This part joins a folding root socket to a motor housing on a survey hexacopter, and two AWG16 wires and a signal wire run through it. Measured from the bottom of the socket's bore, the socket holds it from 0 to 35 mm in a 25.2 mm bore with two 3 mm blind rivets at 20 mm, one from each side; the housing holds it from 317.5 to 349.5 mm in a 25.1 mm bore, with a 3 mm rivet from above at 337.5 mm, and the rotor's axis crosses at 405.5 mm with up to 51 N of thrust. The housing must be rolled 3° to one side on some arms and 3° to the other on their neighbours, with one design for both; 16,000 are needed a year, for outdoor use, and the shop has no carbon fibre.

The part is a beam with a wire duct in it, so a round tube does both jobs. The bores set 25 mm outside. I take phenolic laminate tube with a 1.5 mm wall, which leaves 22 mm for the wires, and 13.8 mm between the tails of the socket's two rivets; the three wires together need about 7 mm. The worst section is the socket's mouth: 51 N × 370 mm = 18.9 N m, over a section modulus of 614 mm³, gives 31 MPa. Stiffness is the weaker side, since laminate bends far more than carbon would. At about 7 GPa the motor rises 51 N × (370³ − 88³) mm³ / (3 × 7,000 MPa × 7,680 mm⁴) = 16 mm at full thrust, and leans 3.5° inward. If the aircraft cannot be tuned to fly steadily with that, a glass-epoxy tube of the same size, at about 18 GPa, brings the rise down to 6 mm.

The tube is sawn to 349.4 mm and drilled in a jig. A 3.1 mm hole passes through both walls 20 mm from the inner end. Near the outer end there are two holes, each through one wall, on opposite sides, and both shifted 3° toward the same flank. Turned half round, the tube brings the other hole on top and the roll changes sides. One part therefore serves both hands.

CAD program (FreeCAD, mm):

```python
"""Arm tube."""

import math
import FreeCAD as App
import Part
from FreeCAD import Vector


def polar(radius, degrees):
    return radius * math.cos(math.radians(degrees)), radius * math.sin(math.radians(degrees))


WHEELBASE = 1133
ARM_RISE = 8
MOTOR_ROLL = 3
HINGE_R = 166
TUBE_D, TUBE_WALL, TUBE_Z, TUBE_START, RIVET_X = 25, 1.5, 25, 6, 26
MOTOR_MID = 25
MOTOR_X = (WHEELBASE / 2 - HINGE_R + (TUBE_Z + MOTOR_MID) * math.sin(math.radians(ARM_RISE))) / math.cos(math.radians(ARM_RISE))
SLEEVE_SEAT = -56
SLEEVE_RIVET_X = -68
TUBE_L = round(MOTOR_X + SLEEVE_SEAT - TUBE_START - 0.05, 1)
Y = Vector(0, 1, 0)


def ring(bore, d, length):
    return Part.makeCylinder(d / 2, length).cut(Part.makeCylinder(bore / 2, length))


def tip_holes():
    """Each sets the motor's roll to one side: the tube is riveted into its socket with the one or the other on top."""
    return [(Vector(0, 0, MOTOR_X + SLEEVE_RIVET_X - TUBE_START), Vector(*polar(1, angle), 0)) for angle in (180 + MOTOR_ROLL, -MOTOR_ROLL)]


def make_arm_tube():
    tube = ring(TUBE_D - 2 * TUBE_WALL, TUBE_D, TUBE_L)
    tube = tube.cut(Part.makeCylinder(3.1 / 2, 2 * TUBE_D, Vector(0, -TUBE_D, RIVET_X - TUBE_START), Y))
    for middle, way in tip_holes():
        tube = tube.cut(Part.makeCylinder(3.1 / 2, TUBE_D, middle, way))
    return tube


result = make_arm_tube()
Part.show(result)
```
